Behind a robot's elbow, a motor's long pinion needs a bearing close to its teeth, and this part carries it. Distances run forward from the elbow's axis. An aluminium motor plate, whose front face is at 78 mm, has an 84 mm bore that is free from 65 mm on. The bearing, 40 × 68 × 21, must stand at 113 to 134 mm, and presses sideways with about 1.1 kN at peak. The pinion's 46 mm collar passes through in front of it, and its teeth, 78 mm across, begin at 138 mm. Another gear's teeth pass 44 mm from the pinion's axis, at 114 to 131 mm. The room holds grease and warms up in work. Two hundred are needed a year.

Since the plate is aluminium, I make the sleeve of aluminium too, 6061-T6. Both then grow alike as the gearbox warms, and the shrink fit keeps its grip. Its spigot is 13 mm long and 0.14 mm over the 84 mm bore, so it needs no screws. A 92 mm flange, 6 mm thick, stops against the plate and sets the depth.

The neighbouring gear limits the body. At 80 mm across it clears those teeth by 4 mm and leaves a 6 mm wall round the bearing. The 1.1 kN bend it with 50 N m at the plate, about 2 MPa, so it stays stiff.

A lip of 62 mm bore stops the bearing at 134 mm, lets the pinion's collar through, and ends 1 mm before the teeth. The bearing's seat is 0.05 mm wide, for retaining compound. Spigot and seat are turned in one chucking, because the pinion runs only as true as they do.

CAD program (build123d, mm):

```python
"""Pinion sleeve."""

import math
from collections import namedtuple
from build123d import *

Seat = namedtuple("Seat", "on d depth lead inner", defaults=(0, 0))  # a round recess below a plane; at depth 0 a faced ring
Flat = namedtuple("Flat", "on length width")  # a milled face
Groove = namedtuple("Groove", "on bore d depth width")  # a circlip groove in a bore
Sector = namedtuple("Sector", "on inner half")  # a seat for screw heads on a flange, outside a radius and so many degrees to each side of x
Slot = namedtuple("Slot", "on length width depth")  # between two milled cheeks, below a plane
Oblong = namedtuple("Oblong", "on length width depth lead")  # a dowel's slot, along the plane's x
Ramp = namedtuple("Ramp", "on bore length angle")  # leads an O-ring into a bore, ISO 3601-2
Keyway = namedtuple("Keyway", "d z length width depth")  # in a shaft along z, on its +x side
Holes = namedtuple("Holes", "on points d depth thread pitch sink_d sink reamed through", defaults=(0, 0, 0, 0, False, False))
Round = namedtuple("Round", "start outside inside grooves edge bevels", defaults=((), (), 0.5, ()))  # steps are (diameter, up to z); grooves (floor diameter, from, to); bevels: the size of each welded edge, by its z
STOCK = 3  # on every machined face of a casting
BOND = 0.05  # play that retaining compound fills
LEAST_BACKLASH, QUENCH_RUNOUT, QUENCH_GROWTH = 0.04, 0.02, 0.001  # of a mesh, in modules; of a gear and its seat, in modules; a share of the radius
SECTOR_CUTTER = (100, 10)  # diameter and width
DRILL_POINT = 118
UP = (0, 0, 1)
FRONT = (1, 0, 0)
LEFT = (0, 1, 0)


def facing(origin, normal):
    return Plane(origin, x_dir=LEFT if abs(normal[0]) > 0.9 else FRONT, z_dir=normal)


def polar(radius, angle):
    return radius * math.cos(math.radians(angle)), radius * math.sin(math.radians(angle))


def corners(x, y):
    return [(x, y), (-x, y), (-x, -y), (x, -y)]


def core_drill(holes):
    """The drill that goes before the tap or the reamer."""
    return holes.d - (0.2 if holes.d <= 13 else 0.5) if holes.reamed else round(holes.d - holes.pitch + 0.01, 1)


BEARINGS = {"6003": (17, 35, 10), "6011": (55, 90, 18), "6210": (50, 90, 20), "6807": (35, 47, 7), "6812": (60, 78, 10), "6902": (15, 28, 7), "6911": (55, 80, 13),
            "3004": (20, 42, 16), "3008": (40, 68, 21), "32004": (20, 42, 15), "5005": (25, 47, 30)}
ELBOW_REAR = 78
PLATE_BORES = {4: 84, 5: 100, 6: 100}
PINION_SLEEVE = Round(65, [(PLATE_BORES[4] + 0.14, ELBOW_REAR), (92, 84), (80, 137)], [(BEARINGS["3008"][1] + BOND, 134), (62, 137)], edge=1)  # shrunk into the plate; it carries the long J4 pinion close to its teeth


def outline(points, on=Plane.XY, radius=0):
    with BuildSketch(on) as sketch:
        with BuildLine():
            Polyline(points, close=True)
        make_face()
        if radius:
            fillet(sketch.vertices(), radius)
    return sketch.sketch


def spin(points, on=Plane.XY, mode=Mode.ADD, radius=0):
    """Revolves (radius, height) points about the plane's normal, with the corners rounded where they have room."""
    with BuildSketch(Plane(on.origin, x_dir=on.x_dir, z_dir=-on.y_dir)) as sketch:
        with BuildLine():
            Polyline(points, close=True)
        make_face()
        for before, point, after in zip(points[-1:] + points, points, points[1:] + points):
            if radius and point[0] > 0 and min(math.dist(before, point), math.dist(point, after)) > 2.2 * radius:
                fillet(sketch.vertices().sort_by_distance((*point, 0))[0], radius)
    revolve(sketch.sketch, Axis(on.origin, on.z_dir), mode=mode)


def disc(radius, low, high, on=Plane.XY, mode=Mode.ADD, edge=0):
    spin([(0, low), (radius, low), (radius, high), (0, high)], on, mode, edge)


def slab(length, width, low, high, on=Plane.XY, radius=0, mode=Mode.ADD):
    extrude(outline(corners(length / 2, width / 2), on.offset(low), radius), high - low, dir=on.z_dir, mode=mode)


def hole_section(holes):
    """Counterbore, thread at its major diameter, core hole and drill point."""
    core = core_drill(holes) / 2
    points = [(0, 1), (holes.sink_d / 2, 1), (holes.sink_d / 2, -holes.sink), (holes.d / 2, -holes.sink)] if holes.sink else [(0, 1), (holes.d / 2, 1)]
    if holes.through:
        return points + [(holes.d / 2, -holes.depth), (0, -holes.depth)]
    if holes.thread or holes.reamed:
        points += [(radius, -(holes.thread or holes.depth)) for radius in (holes.d / 2, core)]
    return points + [(core, -holes.depth)] * (not holes.reamed) + [(0, -holes.depth - core / math.tan(math.radians(DRILL_POINT / 2)))]


def seat_section(seat):
    r, above = seat.d / 2, 4 * STOCK if seat.depth == 0 else 0
    mouth = [(r + seat.lead, 0), (r, -seat.lead)] if seat.lead else [(r, above)]
    return [(seat.inner / 2, above), *mouth, (r, -seat.depth), (seat.inner / 2, -seat.depth)]


def sector_plan(sector):
    with BuildSketch(sector.on) as plan:
        SlotArc(Edge.make_circle(sector.inner + SECTOR_CUTTER[0] / 2, start_angle=-sector.half, end_angle=sector.half), SECTOR_CUTTER[0])
    return plan.sketch


def removed(cut):
    """The solids that a cut takes away."""
    with BuildPart() as room:
        if isinstance(cut, Seat):
            spin(seat_section(cut), cut.on)
        elif isinstance(cut, Flat):
            slab(cut.length, cut.width, 0, STOCK + 1, cut.on)
        elif isinstance(cut, Groove):
            disc(cut.d / 2, -cut.depth, cut.width - cut.depth, cut.on)
        elif isinstance(cut, Sector):
            extrude(sector_plan(cut), SECTOR_CUTTER[1], dir=cut.on.z_dir)
        elif isinstance(cut, Slot):
            slab(cut.length, cut.width, -cut.depth, 0, cut.on)
        elif isinstance(cut, Oblong):
            with BuildSketch(cut.on):
                SlotOverall(cut.length, cut.width)
            extrude(amount=-cut.depth)
            with BuildSketch(cut.on):
                SlotOverall(cut.length + 2 * cut.lead, cut.width + 2 * cut.lead)
            extrude(amount=-cut.lead, taper=45)
        elif isinstance(cut, Ramp):
            spin([(0, 0), (cut.bore / 2 + cut.length * math.tan(math.radians(cut.angle)), 0), (cut.bore / 2, -cut.length), (0, -cut.length)], cut.on)
        elif isinstance(cut, Keyway):
            with BuildSketch(Plane((cut.d / 2 - cut.depth, 0, cut.z), x_dir=UP, z_dir=FRONT)):
                SlotOverall(cut.length, cut.width)
            extrude(amount=cut.depth + 1)
        else:
            spin(hole_section(cut))
    return [cut.on.location * Pos(point) * room.solid() for point in cut.points] if isinstance(cut, Holes) else [room.solid()]


def machine(cuts):
    """Takes the listed faces, seats, grooves, keyways and holes out of the part being built."""
    for holes in (False, True):
        if rooms := [room for cut in cuts if isinstance(cut, Holes) == holes for room in removed(cut)]:
            add(rooms, mode=Mode.SUBTRACT)


def stepped(start, steps, edge, sign, bevels=()):
    """(radius, z) along the outside (sign 1) or the bore (sign -1) of a turned piece, with its open corners chamfered."""
    points, ends = [], [start] + [z for _, z in steps]
    for k, (d, z) in enumerate(steps):
        for neighbour, at, way in ((k - 1, ends[k], 1), (k + 1, z, -1)):
            rise = sign * (d - steps[neighbour][0]) / 2 if 0 <= neighbour < len(steps) else 2 * edge
            size = 0 if not d or rise <= 0.2 else bevels[at] if at in bevels else min(edge, rise / 2, (z - ends[k]) / 3)
            points += [(d / 2 - sign * size, at), (d / 2, at + way * size)][::way] if size else [(d / 2, at)]
    return points


def turn(piece):
    """Revolves a turned piece about z and sinks its grooves."""
    end = piece.outside[-1][1]
    spin(stepped(piece.start, piece.outside, piece.edge, 1, piece.bevels) + stepped(piece.start, piece.inside or [(0, end)], piece.edge, -1)[::-1])
    for floor, low, high in piece.grooves:
        mouth = groove_mouth(piece, floor, low, high)
        beyond = mouth / 2 + math.copysign(0.5, mouth - floor)
        spin([(floor / 2, low), (beyond, low), (beyond, high), (floor / 2, high)], mode=Mode.SUBTRACT)


def groove_mouth(piece, floor, low, high):
    """The diameter, outside or in the bore, that a groove is sunk from."""
    sides = [next(d for d, z in steps if z >= (low + high) / 2) for steps in (piece.outside, piece.inside) if steps]
    return min(sides, key=lambda d: abs(d - floor))


def flank(module, count, backlash):
    """(radius, half the tooth's angle) from root to tip of a 20 degree involute tooth."""
    pitch, pressure = module * count / 2, math.radians(20)
    base, root, tip = pitch * math.cos(pressure), pitch - 1.25 * module, pitch + module
    involute = lambda r: math.tan(a := math.acos(min(base / r, 1))) - a
    half = lambda r: math.degrees((math.pi * module / 2 - backlash) / (2 * pitch) + involute(pitch) - involute(r))
    low = max(base, root)
    return [(r, half(r)) for r in ([root] if root < base else []) + [low, (low + tip) / 2, tip]]


def root_diameter(teeth):
    return teeth.module * (teeth.count - 2.5)


def thinning(teeth):
    """What a spur gear's teeth are hobbed thin, so that the quench leaves the mesh its least backlash."""
    swell = teeth.module * (QUENCH_GROWTH * teeth.count / 2 + QUENCH_RUNOUT)
    return round(LEAST_BACKLASH * teeth.module / 2 + 2 * math.tan(math.radians(20)) * swell, 2)


def toothed_ring(teeth):
    """The rim of a spur gear; a tooth lies on +x."""
    side, step, edges = flank(teeth.module, teeth.count, thinning(teeth)), 360 / teeth.count, []
    for k in range(teeth.count):
        rising, falling = ([polar(r, k * step + way * a) for r, a in side] for way in (-1, 1))
        edges += [Edge.make_three_point_arc(*points[-3:]) for points in (rising, falling)]
        edges += [Edge.make_line(*points[:2]) for points in (rising, falling) if len(points) > 3]
        edges += [Edge.make_line(rising[-1], falling[-1]), Edge.make_line(falling[0], polar(side[0][0], (k + 1) * step - side[0][1]))]
    return Pos(0, 0, teeth.start) * Face(Wire(edges), [Wire.make_circle(root_diameter(teeth) / 2 - 3)])


def broach(bore, key, low, high):
    slab(bore / 2 + key.hub, key.width, low, high, facing(((bore / 2 + key.hub) / 2, 0, 0), UP), mode=Mode.SUBTRACT)


piece = PINION_SLEEVE
cuts = ()
teeth = None
key = None

with BuildPart() as part:
    turn(piece._replace(outside=[(min(d, root_diameter(teeth) - 1) if teeth and z == teeth.end else d, z) for d, z in piece.outside]))
    if key:
        broach(piece.inside[0][0], key, piece.start, piece.inside[0][1])
    machine(cuts)
    if teeth:
        extrude(toothed_ring(teeth), teeth.end - teeth.start, dir=UP)

result = part.part
```
